A small lock in a prosthetic arm needs a lid that keeps its sliding catch and spring in place, 40 a year. From the axis of the 7.8 mm pin that passes through, the lock's body has corners at (-23, ±8.5), (-9, ±17), (9, ±17) and (19, ±11.5) mm, rounded 4 mm, and four M3 × 20 screws at (±7, ±13) mm; body and plastic sheet below the lid are 13.9 mm thick together, and the screws must still fill 4 mm inserts beneath. Each time the arm is put on, the pin pushes the catch against the lid with about 25 N, and sweat and rinse water reach it.

Screw length sets the limit: 20 - 13.9 - 4 leaves 2.1 mm for the lid. At 1.5 mm the screws reach 4.6 mm below the body and fill the inserts.

Stainless 304 sheet is stiff enough at that thickness to spread the clamping of four small heads over the plastic below, and it stands sweat. It is flat, so it is laser-cut in one pass and tumbled to take off the edges.

The outline follows the body, so nothing overhangs. The centre hole is 11 mm, which leaves 1.6 mm round the pin; the lid has no part in guiding it. The screw holes are 3.4 mm.

The part in CadQuery (millimetres):

```python
"""Lock cover."""

import cadquery as cq

LOCK_OUTLINE = [(-23, 8.5), (-9, 17), (9, 17), (19, 11.5)]  # one half
LOCK_CORNER = 4
LOCK_SCREW_X, LOCK_SCREW_Y = 14, 26
COVER_T, COVER_HOLE = 1.5, 11
CLEAR = {3: 3.4, 4: 4.5, 5: 5.5}


def mirrored(half):
    """A closed outline from its upper half."""
    return [*half, *((x, -y) for x, y in reversed(half))]


LOCK_SCREWS = [(i * LOCK_SCREW_X / 2, j * LOCK_SCREW_Y / 2) for i in (1, -1) for j in (1, -1)]

thickness = COVER_T

cover = (
    cq.Workplane("XY")
    .polyline(mirrored(LOCK_OUTLINE))
    .close()
    .extrude(thickness)
    .edges("|Z")
    .fillet(LOCK_CORNER)
    .faces(">Z")
    .workplane(origin=(0, 0, 0))
    .hole(COVER_HOLE)
    .faces(">Z")
    .workplane(origin=(0, 0, 0))
    .pushPoints(LOCK_SCREWS)
    .hole(CLEAR[3])
)

result = cover
```
